- Draws a valve block against the side of a dispenser and holds it there. The block is keyed and can't turn.
- Datum: the shoulder of the dispenser's side boss, x outwards along its axis.
- Boss: 22.5 mm across up to the shoulder, then a 19 mm right-hand thread, pitch 1.5, to x = 5.7.
- Valve block's stub: 17 mm thread, pitch 1, from x = 6.4 to 10.2. Its hand is open.
- The valve's housing starts at x = 10.7.
- Two face seals at the stub's inner end must be squeezed, and the block held against knocks: allow 100 N of pull.
- Worked by fingers, in gloves. It must also free the block when the seals stick.
- Drips of acid; steam at 121 °C.
- 5,000 a year.

Since the block can't turn, the fastening has to pull it straight in. A coupling nut with opposite-hand threads does this: right hand on the boss, left hand on the stub. Each turn draws the two together by 1.5 + 1 = 2.5 mm. Turned back, it pushes the block out, which frees stuck seals.

The collar is 10 mm long and fits the 10.7 mm between shoulder and housing with a little air at both ends, so the seals are clamped before the collar bottoms. The change of thread is 5.9 mm in, level with the start of the stub's thread and 0.7 mm past the end of the boss.

The shorter thread engages over 3.8 mm. 100 N over half its cylinder, π × 17 × 3.8/2 = 101 mm², is 1 MPa. Polypropylene carries that and bears steam and acid. It is moulded with a core unscrewing from each end.

Outside it matches the boss at 22.5 mm. Sixteen grooves 0.25 mm deep give grip and leave about 1.2 mm over the larger thread.

CAD program (OpenSCAD, mm):

```openscad
// Collar. z = 0 is its end at the boss, 0.5 mm out from the shoulder once fitted; z runs outwards, as the brief's x.
// BOSS_L and BOSS_END are the boss's shoulder and end, measured from the dispenser's axis.

$fn = 96;

BOSS_D = 22.5;
BOSS_L = 29.8;
BOSS_THREAD = 19;
BOSS_END = 35.5;
STUB_THREAD = 17;
NUT_FLUTES = 16;
COLLAR_L = 10;
COLLAR_STEP = BOSS_END + 0.2 - BOSS_L;

r = BOSS_D / 2;
top_inset = 0.5;
top_round = 1.2;

// Round grooves up a cone that narrows by taper from radius r at height z.
module flutes(count, r, z, length, taper, d, depth) {
    for (k = [0 : count - 1])
        rotate([0, 0, 360 * (k + 0.5) / count])
            translate([r + d / 2 - depth, 0, z])
                rotate([0, -taper, 0])
                    cylinder(d = d, h = length / cos(taper));
}

// Half section: x is the radius, y the height.
module profile() {
    lean = atan(top_inset / COLLAR_L);
    cy = COLLAR_L - top_round;
    cx = r - cy * tan(lean) - top_round / cos(lean);
    steps = 24;

    polygon(concat(
        [[BOSS_THREAD / 2, 0], [r, 0]],
        [for (i = [0 : steps])
            let (a = lean + (90 - lean) * i / steps)
            [cx + top_round * cos(a), cy + top_round * sin(a)]],
        [
            [STUB_THREAD / 2, COLLAR_L],
            [STUB_THREAD / 2, COLLAR_STEP],
            [BOSS_THREAD / 2, COLLAR_STEP]
        ]
    ));
}

difference() {
    rotate_extrude() profile();
    flutes(NUT_FLUTES, r, 1, COLLAR_L, 2.9, 3, 0.3);
}
```
